- Stands beside the battery bay of a spraying drone and ties the lower and upper frame decks together, 62 mm apart.
- Datum: the beam's middle, x along the aircraft.
- Each deck has four 5.5 mm holes for M5 screws on the centre line, at x = ±12 and ±48.
- The deck strip reaches 17 mm inboard of that line, to the battery bay, and 16 mm outboard.
- A plastic battery guide, 40 mm wide and 60 high, lies against the inboard side, 14 mm from the centre line. Its two M4 screws sit at x = 0, 15 mm above and below the middle.
- Four 7 mm power leads, a 4 mm lead and a 2 mm lead must run past here to the rear arm, safe from the battery.
- Vertical shear: at most 1,000 N.
- Rain and spray mist. 20,000 a year.

The leads and the battery want the same narrow strip, so I put the leads inside the beam. That makes it a hollow section, and at 20,000 a year an extrusion die pays: 6061-T6, sawn to 120 mm, drilled and tapped in a jig, then anodised.

The section is 28 × 62 mm, with a 20 × 46 mm cavity that takes the four power leads one above another and leaves room between them for the thin ones.

Left as sawn, the cavity could chafe a live lead through to the metal: its ends would be sharp, and the guide's M4 × 8 screws, after 3 mm of plastic and the 4 mm web, stand 1 mm into it. So a cutter rounds the cavity's edges by 1 mm at both ends before anodising, and I ask the harness's designer for a braided sleeve on each lead, thin ones too, that runs right through the beam and 20 mm past both ends. With 1 mm more on each diameter, the six take 4 × 8 + 5 + 3 = 40 of the 46 mm.

Threads set the walls, not stress. The 8 mm flanges give the M5 deck screws up to 1.6 diameters of thread without inserts. The 4 mm webs give the guide's M4 screws one diameter, enough for a rail that only steers the battery. In shear the webs see 1,000 N / (2 × 4 × 62 mm²) = 2 MPa.

The length leaves 12 mm beyond the outer screws.

The model, in OpenSCAD:

```openscad
// Side beam.

$fn = 96;
eps = 0.001;

PITCH = [[4, 0.7], [5, 0.8]];
SIDES = [1, -1];

BEAM_H = 62;
BEAM_W = 28;
BEAM_WEB = 4;
BEAM_FLANGE = 8;
SIDE_BEAM_L = 120;
CAVITY_ROUND = 1;  // at both ends, so that no sawn edge chafes the leads
SIDE_SCREWS = [-48, -12, 12, 48];

// A drilled and tapped hole, up along z; the thread is plain, at its major diameter.
module drill(d, depth, thread) {
    r = (d - lookup(d, PITCH)) / 2;
    rotate_extrude()
        polygon([
            [0, -1], [d / 2, -1], [d / 2, thread], [r, thread],
            [r, depth], [0, depth + 0.6 * r]
        ]);
}

module bevelled(width, height, bevel) {
    x = width / 2;
    y = height / 2;
    polygon([
        [x - bevel, -y], [x, bevel - y], [x, y - bevel], [x - bevel, y],
        [bevel - x, y], [-x, y - bevel], [-x, bevel - y], [bevel - x, -y]
    ]);
}

module cavity_profile() {
    bevelled(BEAM_W - 2 * BEAM_WEB, BEAM_H - 2 * BEAM_FLANGE, 1.5);
}

module beam_section() {
    difference() {
        bevelled(BEAM_W, BEAM_H, 0.8);
        cavity_profile();
    }
}

// A thin slice of the rounded cavity mouth, at angle a of its arc.
module mouth_slice(a) {
    translate([0, 0, SIDE_BEAM_L / 2 - CAVITY_ROUND * (1 - sin(a))])
        linear_extrude(eps)
            offset(delta = CAVITY_ROUND * (1 - cos(a)))
                cavity_profile();
}

module cavity_mouth() {
    steps = $fn / 4;
    for (i = [0 : steps - 1])
        hull() {
            mouth_slice(90 * i / steps);
            mouth_slice(90 * (i + 1) / steps);
        }
}

module flange_holes(stations) {
    for (x = stations, s = SIDES)
        translate([x, 0, s * BEAM_H / 2])
            rotate([s > 0 ? 180 : 0, 0, 0])
                drill(5, 12, 10);
}

module side_beam_holes() {
    flange_holes(SIDE_SCREWS);
    for (z = [15, -15])
        translate([0, BEAM_W / 2, z])
            rotate([90, 0, 0])
                drill(4, 8, 6);
}

difference() {
    rotate([90, 0, 90])
        linear_extrude(SIDE_BEAM_L, center = true)
            beam_section();
    for (s = SIDES)
        rotate([90, 0, s * 90])
            cavity_mouth();
    side_beam_holes();
}
```
